Half of a toy animal's hollow neck, this part carries a head that tilts ±12° with three click positions. Measure from the head's pivot, x to the tail, y up, z outward from the right half. The head offers a 5.0 mm socket from z = 7.8 and a 5.0 mm wide stop slot at 8.5 mm radius, 27° above x; a click finger 4 mm wide, nose radius 0.6 mm, presses at that angle near 11.5 mm radius. A slide switch, 10.6 × 4.4 × 4.5 mm, stands at y = 1.9 with 3 mm legs below and a 2 × 1.5 mm lever that rises 4 mm above it and slides 2 mm each way, and a 3 mm wire sleeve leaves at (−7.9, 0.6), 40° forward of upright. The right half has a 5.2 mm socket at (−3, −28), where a 2.3 mm tapping screw comes 5.2 mm past the parting, and a 1.9 mm hole at (−5.8, −8). The trunk's 2.95 mm wall, its outer face centred at (4.5, −36) and rising 53° tailward, has a half opening 13.2 × 7.3 mm. Inside the trunk, a motor's terminals end at (10.6, −37.7), 6.6 mm out to each side. A child pushes 50 N at y = 44.5; 100,000 a year.

The push makes 2.2 N·m at the pivot and 4.0 N·m at the trunk, so the neck is a closed tube once its halves meet, flaring to the seam. It is moulded in ABS with 1.7 mm walls, 2.6 mm in the root passage.

A 4.8 mm trunnion turns in the head's socket. A second 4.8 mm peg is the stop. With its twin on the other half it takes 2,225/8.5/2 = 131 N, about 20 MPa in bending. Both are cored against sink marks.

The cheek that carries the stop also has the click notches on its 12 mm rim. They are 0.8 mm deep with 30° flanks, so each is 2.8 mm wide at a 2.5 mm pitch. They meet in points, and the head cannot rest between them.

Below, a spigot passes the trunk wall and ends in a flange that overhangs 1.7 mm. Closing the trunk traps it. A pocket in the top holds the switch, with room under it for its legs.

The model, in CadQuery:

```python
"""Neck left. X runs to the tail, Y up and Z outward from the parting, as in the brief, but the head's pivot is at (-35.5, 96), not at the origin."""

import math
import cadquery as cq


def sin(degrees):
    return math.sin(math.radians(degrees))


def cos(degrees):
    return math.cos(math.radians(degrees))


def tan(degrees):
    return math.tan(math.radians(degrees))


THIN = 1.7  # the neck's wall
RIB = 1.2
DRAFT = 1
RIB_DRAFT = 0.6
SHUT_DRAFT = 3
REBATE_H = 1.3
FLANK = 30  # ribs and bosses run out into the wall
BELOW = -2  # rooms run past the parting
FIT = 0.1  # between mouldings that sit in each other
RUN = 0.2  # between mouldings that move
FUNNEL = 0.5  # chamfer of what has to find its seat unseen
PILOT_D, BOSS_D = 1.95, 5
PIN_D, PIN_L, PIN_BOSS_D = 1.7, 1.3, 3.6
NECK_RIBS = [((-39, 46.2), (-20.6, 71.9), 14.9), ((-42, 49), (-22.8, 72.7), 14.3), ((-45.3, 54.5), (-25, 73.4), 12.8), ((-47.2, 62), (-27.2, 74.8), 11), ((-47.4, 70), (-28.9, 77.4), 9.5),
             ((-46.5, 78), (-29.7, 81.2), 8.4), ((-45, 85.5), (-28.9, 86), 7.9), ((-43.7, 91.5), (-27.7, 91.5), 7.6), ((-43.3, 98), (-27.7, 98), 7.2), ((-43.1, 105), (-27.9, 105), 6.8)]
NECK_SEAM = cq.Location((-31, 60, 0), (0, 0, 53))
SEAM_GAP, NECK_SEAM_WALL, NECK_ROOT_WALL = 0.05, 3, 2.6  # the walls are thick where the neck is levered
SPIGOT_L, SPIGOT_W, SPIGOT_R = 6.5, 7.2, 3.5  # half length, half width and corner
FLANGE_H, FLANGE_T, HEEL_T = 1.7, 1.7, 2.8  # the neck's flange is thicker below the motor's terminals
NECK_SCREWS, NECK_PINS = [(-38.5, 68)], [(-41.3, 88)]
PIVOT, TILT = (-35.5, 96), 12
TRUNNION_D, TRUNNION_CORE, TRUNNION_END, COLLAR_D, COLLAR_END = 4.8, 1.9, 10.6, 7, 7.6
NECK_TOP, STOP_R, STOP_CORE = 7.6, 8.5, 2.3  # the stop peg is as thick as the trunnion
DETENT_ANGLE, SECTOR_R, SECTOR_HALF, NOTCH_FLANK, NOTCH_DEPTH = 27, 12, 22, 30, 0.8  # vees that meet in pointed crests
SLEEVE_AT = (-7.9, 0.6)
SLEEVE_LEAN = 40
SLEEVE_D = 3
SLEEVE_L = 4
SLEEVE_BOSS = 2.6
SLEEVE_OUT = 1.1  # the sleeve sits outward in its boss, ahead of the switch's front leg
SWITCH_L, SWITCH_W, SWITCH_H, SWITCH_Y = 10.6, 4.4, 4.5, 1.9
LEVER_L = 2
LEVER_W = 1.5
SWITCH_TRAVEL = 2
SWITCH_LEG_W = 1.1
SWITCH_LEG_L = 3
SLEEVE_PLACE = cq.Location((PIVOT[0] + SLEEVE_AT[0], PIVOT[1] + SLEEVE_AT[1], 0), (0, 0, SLEEVE_LEAN))  # Y along the wires
STOP = (PIVOT[0] + STOP_R * cos(DETENT_ANGLE), PIVOT[1] + STOP_R * sin(DETENT_ANGLE))


def post(at, d, bottom, top, draft=0):
    """A round boss or hole along Z, d across at its bottom. A positive draft narrows it upward."""
    base, up, height = cq.Vector(*at, bottom), cq.Vector(0, 0, 1), top - bottom
    if draft:
        solid = cq.Solid.makeCone(d / 2, d / 2 - height * tan(draft), height, base, up)
    else:
        solid = cq.Solid.makeCylinder(d / 2, height, base, up)
    return cq.Workplane(obj=solid)


def pad(xs, ys, bottom, top, draft=0, place=cq.Location()):
    """A rib, block or pocket along Z, from xs[0] to xs[1] and ys[0] to ys[1] at its bottom."""
    length, width, height = abs(xs[1] - xs[0]), abs(ys[1] - ys[0]), top - bottom
    outline = (
        cq.Workplane(cq.Plane(place))
        .workplane(offset=bottom)
        .center(sum(xs) / 2, sum(ys) / 2)
        .rect(length, width)
    )
    if draft >= 0:
        return outline.extrude(height, taper=draft)
    flare = -2 * height * tan(draft)
    return outline.workplane(offset=height).rect(length + flare, width + flare).loft(ruled=True)


def both(half, middle=0):
    return middle - half, middle + half


def peg(at, d, bottom, top, draft):
    """A post with a chamfered end."""
    shank = post(at, d, bottom, top - FUNNEL, draft)
    return shank.union(post(at, d - 2 * (top - FUNNEL - bottom) * tan(draft), top - FUNNEL, top, 45))


def limb(ribs, wall=0):
    """Half of the neck, lofted through half ellipses. It starts just under the parting, which gives its rim draft."""
    sides = []
    for k, way in ((0, -1), (1, 1)):
        line = [cq.Vector(*rib[k], 0) for rib in ribs]
        runs = [(line[min(i + 1, len(line) - 1)] - line[max(i - 1, 0)]).normalized() for i in range(len(line))]
        sides.append([p + cq.Vector(-run.y, run.x, 0) * (way * wall) - cq.Vector(0, 0, 0.25) for p, run in zip(line, runs)])
    sections = []
    for a, b, (_, _, wide) in zip(*sides, ribs):
        points = [(a + b) * 0.5 + (a - b) * (0.5 * cos(t)) + cq.Vector(0, 0, (wide + 0.25 - 1.1 * wall) * sin(t)) for t in range(0, 181, 10)]
        arc = cq.Edge.makeSpline(points, parameters=[float(i) for i in range(19)])
        sections.append(cq.Wire.assembleEdges([arc, cq.Edge.makeLine(b, a)]))
    return cq.Workplane(obj=cq.Solid.makeLoft(sections))


def spigot_form(ys, room=0, draft=SHUT_DRAFT):
    form = pad(both(SPIGOT_L + room), ys, 0, SPIGOT_W + room, draft).edges("|Y and >Z").fillet(SPIGOT_R + room)
    return cq.Workplane(obj=form.val().moved(NECK_SEAM))


def notch(turn):
    """A vee across the rim of the cheek, wider toward its top."""
    vee = cq.Workplane(cq.Plane(cq.Location((*PIVOT, 0), (0, 0, DETENT_ANGLE + turn))))
    for z in (0, COLLAR_END):
        flare = z * tan(RIB_DRAFT)
        tip = SECTOR_R - NOTCH_DEPTH - flare / cos(NOTCH_FLANK)
        back = SECTOR_R + NOTCH_DEPTH + flare
        half = (back - tip) / tan(NOTCH_FLANK)
        vee = vee.workplane(offset=z).polyline([(tip, 0), (back, -half), (back, half)]).close()
    return vee.loft(ruled=True)


def neck_body():
    at = cq.Location((*PIVOT, 0))
    body = limb(NECK_RIBS).cut(pad(both(20), (NECK_TOP, 20), -1, FLANK, -DRAFT, at))

    # ends at its seam, with a spigot and flange that the trunk halves trap
    body = (
        body.cut(pad(both(20), (-10, SEAM_GAP), 0, FLANK, -DRAFT, NECK_SEAM))
        .union(spigot_form((-NECK_SEAM_WALL - FLANGE_T / 2, 1)))
        .union(spigot_form((-NECK_SEAM_WALL - FIT - HEEL_T, -NECK_SEAM_WALL - FIT), FLANGE_H, RIB_DRAFT))
        .cut(pad(both(100), both(200), BELOW, 0))
        .cut(pad((-1, 20), (-20, -NECK_SEAM_WALL - FIT - FLANGE_T), 0, FLANK, -RIB_DRAFT, NECK_SEAM))
        .union(post(PIVOT, COLLAR_D, COLLAR_END - 2, COLLAR_END))
    )

    # carries the stop peg, and the detent's notches on its rim
    x, y = SECTOR_R * cos(SECTOR_HALF), SECTOR_R * sin(SECTOR_HALF)
    cheek = (
        cq.Workplane(cq.Plane(cq.Location((*PIVOT, 0), (0, 0, DETENT_ANGLE))))
        .moveTo(0, 0)
        .lineTo(x, -y)
        .threePointArc((SECTOR_R, 0), (x, y))
        .close()
        .extrude(COLLAR_END, taper=RIB_DRAFT)
    )
    body = body.union(cheek)
    for turn in (-TILT, 0, TILT):
        body = body.cut(notch(turn))

    for centre in (PIVOT, STOP):
        body = body.union(peg(centre, TRUNNION_D, COLLAR_END, TRUNNION_END, DRAFT))
    body = body.union(pad(both(SLEEVE_BOSS), both(SLEEVE_BOSS / 2, -SLEEVE_OUT), 0, SLEEVE_BOSS, RIB_DRAFT, SLEEVE_PLACE))
    for screw in NECK_SCREWS:  # the bosses stand past the parting
        body = body.union(post(screw, BOSS_D + FIT, -REBATE_H, 0.5))
    for pin in NECK_PINS:
        body = body.union(post(pin, PIN_D - 2 * PIN_L * tan(SHUT_DRAFT), -PIN_L, 0, -SHUT_DRAFT))
    return body


def neck_ribs():
    at, seat, half = cq.Location((*PIVOT, 0)), SWITCH_Y - FIT / 2, SWITCH_L / 2 + FIT
    # shelf, end stops and side stop of the switch
    ribs = pad(both(10), (seat - RIB, seat), 1, 10, -RIB_DRAFT, at)
    for way in (-1, 1):
        ribs = ribs.union(pad((way * half, way * 10), (seat - RIB / 2, 10), 1 if way < 0 else BELOW, 10, -RIB_DRAFT, at))
    ribs = ribs.union(pad(both(RIB / 2), (seat - RIB / 2, 10), SWITCH_W / 2 + FIT / 2, 10, -RIB_DRAFT, at))
    ribs = ribs.union(pad(both(SLEEVE_BOSS), both(SLEEVE_BOSS / 2, -SLEEVE_OUT), BELOW, 10, -RIB_DRAFT, SLEEVE_PLACE))
    for pin in NECK_PINS:
        ribs = ribs.union(post(pin, PIN_BOSS_D, BELOW, FLANK / 2, -RIB_DRAFT))
    for screw in NECK_SCREWS:  # the left half takes the thread
        boss = post(screw, BOSS_D - FIT, BELOW, FLANK, -RIB_DRAFT)
        ribs = ribs.union(boss.cut(post(screw, PILOT_D, BELOW, FLANK, RIB_DRAFT)))
    return ribs


def neck_room():
    at, seat, half = cq.Location((*PIVOT, 0)), SWITCH_Y - FIT / 2, SWITCH_L / 2 + FIT
    room = limb(NECK_RIBS, THIN)
    for screw in NECK_SCREWS:
        room = room.union(post(screw, BOSS_D + 1, BELOW, 0))
    room = room.cut(pad(both(20), (SWITCH_Y + SWITCH_H + FIT, 20), -1, FLANK, -RIB_DRAFT, at))

    # passage through the spigot
    wall = NECK_ROOT_WALL
    room = room.cut(pad(both(20), (-10, wall), BELOW, FLANK, -DRAFT, NECK_SEAM))
    room = room.union(pad(both(SPIGOT_L - wall), (-NECK_SEAM_WALL - 2 * FLANGE_T, 2 * wall), BELOW, SPIGOT_W - wall, SHUT_DRAFT, NECK_SEAM))

    room = room.cut(neck_ribs())
    room = room.union(pad(both(half), (seat, seat + SWITCH_H + FIT), BELOW, SWITCH_W / 2 + FIT / 2, 0, at))
    room = room.union(pad(both(half), (seat - SWITCH_LEG_L - RUN, seat), BELOW, SWITCH_LEG_W / 2 + RUN, 0, at))  # room for the switch's legs
    room = room.union(pad(both(LEVER_L / 2 + SWITCH_TRAVEL + 0.5), (SWITCH_Y + SWITCH_H - 1, NECK_TOP + 1), BELOW, LEVER_W / 2 + 0.3, SHUT_DRAFT, at))
    room = room.union(post(PIVOT, TRUNNION_CORE, 0, TRUNNION_END - RIB, RIB_DRAFT))
    room = room.union(post(STOP, STOP_CORE, 0, TRUNNION_END - RIB, RIB_DRAFT))
    along_wires = cq.Plane(SLEEVE_PLACE * cq.Location((0, 0, 0), (90, 0, 0)))
    return room.union(cq.Workplane(along_wires).cylinder(SLEEVE_L + 2 * SLEEVE_OUT + 2, SLEEVE_D / 2 - 1.5 * FIT))


body = neck_body()
room = neck_room()

result = body.cut(room)
```
